Five a year: the axle of a walking robot's body hinge. It is fixed to the front half, turns in the rear half's bearings and drives an angle sensor. It is drawn out upward when the two halves are separated.

Heights are below the top of the front half's upper strip:
- upper strip, 3 mm thick, 5 mm bore, with an M2 thread 4.9 mm from the axis; on one of the five hinges it is 5 mm thick, with a recess for the pin's head, 14.2 mm wide and 2 mm deep, and heights count from the recess's floor;
- bearings of 5 mm bore, centred at 6 and 39 mm;
- a guiding bore of 5 mm in the front half, just above the lower bearing;
- sensor from 41.5 mm down, with a 4 mm D-bore, flat 1.5 mm from the axis.

Lifting the robot puts 17 N·m across the hinge. The sensor must follow the front half without slip.

17 N·m over 33 mm loads each bearing with 515 N, and the front half holds the pin about 4.5 mm from there. That bends it with 2.3 N·m: 190 MPa in a 5 mm shank. Stainless 420 takes this and doesn't rust in the bearings.

It is turned in one chucking, so shank and sensor tip share an axis. The shank is 4.98 mm and slides through bearings and bores by hand. It ends at 41.5 mm, where a 3.96 mm tip 5 mm long enters the sensor; a milled flat turns the rotor.

A head of 14 × 1.5 mm rests on the upper strip. In the recess it lies 0.5 mm below the surface and can't be gripped: there the sensor comes off first, and the pin is pushed up by its tip. One M2 screw through it, 4.9 mm off centre, holds the pin down and also keeps it from turning. Flat and screw hole lie on opposite sides, which sets the sensor's zero to within 2.3° either way, the screw's play in its 2.4 mm hole. So the zero is read anew, with the hinge straight, whenever the pin has been out.

The model, in FreeCAD:

```python
"""Hinge pin."""

import FreeCAD as App
import Part
from FreeCAD import Vector

DOWN = Vector(0, 0, -1)
CLEARANCE = {2: 2.4, 3: 3.4, 4: 4.5}
LEAD_IN = 0.3
PILOT_PLAY = 0.04
STRIP_T = 3
BEARING_STRIP_T = 4
POST_H = 30
PIN_D, PIN_PLAY, PIN_HEAD_D, PIN_HEAD_T, PIN_SCREW_R = 5, 0.02, 14, 1.5, 4.9
HINGE_FLANGE_T = 1
STRIP_GAP = 0.5
STEP = STRIP_T + HINGE_FLANGE_T + STRIP_GAP  # the front half of a bridge stands this much higher
POT_SHAFT_D = 4
POT_FLAT = 0.5
PIN_SHANK_L = STRIP_T + BEARING_STRIP_T + POST_H + STEP
PIN_TIP_L = 5


def spigot(origin, out, d, length):
    body = Part.makeCylinder(d / 2, length - LEAD_IN, origin, out)
    lead_in = Part.makeCone(d / 2, d / 2 - LEAD_IN, LEAD_IN, origin + out * (length - LEAD_IN), out)
    return body.fuse(lead_in)


def block(x0, y0, z0, x1, y1, z1):
    return Part.makeBox(x1 - x0, y1 - y0, z1 - z0, Vector(x0, y0, z0))


end = -PIN_SHANK_L - PIN_TIP_L

head = Part.makeCylinder(PIN_HEAD_D / 2, PIN_HEAD_T)
top_edges = [e for e in head.Edges if e.CenterOfMass.z > PIN_HEAD_T - 0.001]
head = head.makeChamfer(LEAD_IN, top_edges)

shank = spigot(Vector(0, 0, 0), DOWN, PIN_D - PIN_PLAY, PIN_SHANK_L)
tip = spigot(Vector(0, 0, -PIN_SHANK_L), DOWN, POT_SHAFT_D - PILOT_PLAY, PIN_TIP_L)
pin = head.fuse(shank).fuse(tip).removeSplitter()

flat = block(POT_SHAFT_D / 2 - POT_FLAT, -PIN_D, end, PIN_D, PIN_D, -PIN_SHANK_L)
screw_hole = Part.makeCylinder(CLEARANCE[2] / 2, PIN_HEAD_T, Vector(-PIN_SCREW_R, 0, 0))

result = pin.cut(flat).cut(screw_hole)
Part.show(result)
```
